Three M8 bolts near the rear corner of a grill's control cabinet hold stays and the frame. The cabinet's wall is only 1.9 mm thick and would dish under them. Design a reinforcement for the inside of the wall, the same at all three places: 450 a year.

Take the bolt's axis as datum. The rear wall's inner face lies 36.1 behind it, and the bend between the two walls has an inside radius of 2.5. The screws are M8 × 20, with their heads inside the cabinet. The heads are 4.4 high, and a mounting plate covers them: its back stands 12.1 from the inner face of the wall that the bolts pass. At two of the places a screw passes your part, the cabinet's wall and 3.2 mm of tube wall, and must then fill a nut 6.8 high.

In work each bolt pulls or pushes with about 60 N along its axis. When somebody hauls on the top arm it can be 250 N. The place is dry and warm.

The load should go into the stiff corner and not into the middle of a thin wall. A flat pad of stainless 304, laser cut and welded to the wall, does that.

Two things limit the thickness. For the screw's length, 20 − 1.9 − 3.2 − 6.8 leaves 8.1 mm at most. Under the mounting plate, 12.1 − 4.4 leaves only 7.7 mm. I take 6.35 mm plate, so the screw still stands out of its nut by about 1.7 mm, and its head clears the mounting plate by 1.35 mm.

The pad is about 50 mm square, but its 9 mm hole is off centre. It reaches 33.1 mm toward the corner and 17 the other way. The long side ends 3 mm short of the rear wall, which clears the bend's radius of 2.5, so the pad lies flat. The corners are rounded by 3 mm. One shape serves all three places.

CAD program (OpenSCAD, mm):

```openscad
// Corner pad, at its x and y in the grill: the bolt's axis runs along x at y = 752, z = 0.
//
// The three pads are raised from here to z = 259, 460 and 900.
//
// The rear wall lies toward +y. The pad's face at x = -393.375 lies against the cabinet's wall.

$fn = 96;

SKIN = 1.9;
BAR = 6.35;
BEND = 2.5;  // inside radius on the brake, for SKIN
CLEAR = 9;   // for the M8 bolt
POST = 57.15;
POST_X = -337.5;
SPACER_THICK = 25.4;
STAY_BOLT_Y = 752;
CAB_IN = POST_X - POST / 2 - SPACER_THICK;
CAB_Y = [505, 790];

eps = 0.01;

// How far a flange stops short of a corner, to clear the neighbouring bend.
setback = BEND + SKIN + 0.5;

module oblong(u0, u1, v0, v1, radius) {
    translate([u0 + radius, v0 + radius])
        offset(r = radius)
            square([u1 - u0 - 2 * radius, v1 - v0 - 2 * radius]);
}

// Drawn in (y, z) and extruded along x.
translate([CAB_IN - SKIN - BAR, 0, 0])
    rotate([90, 0, 90])
        difference() {
            linear_extrude(BAR)
                oblong(STAY_BOLT_Y - 17, CAB_Y[1] - setback, -25, 25, 3);
            translate([STAY_BOLT_Y, 0, -eps])
                cylinder(d = CLEAR, h = BAR + 2 * eps);
        }
```
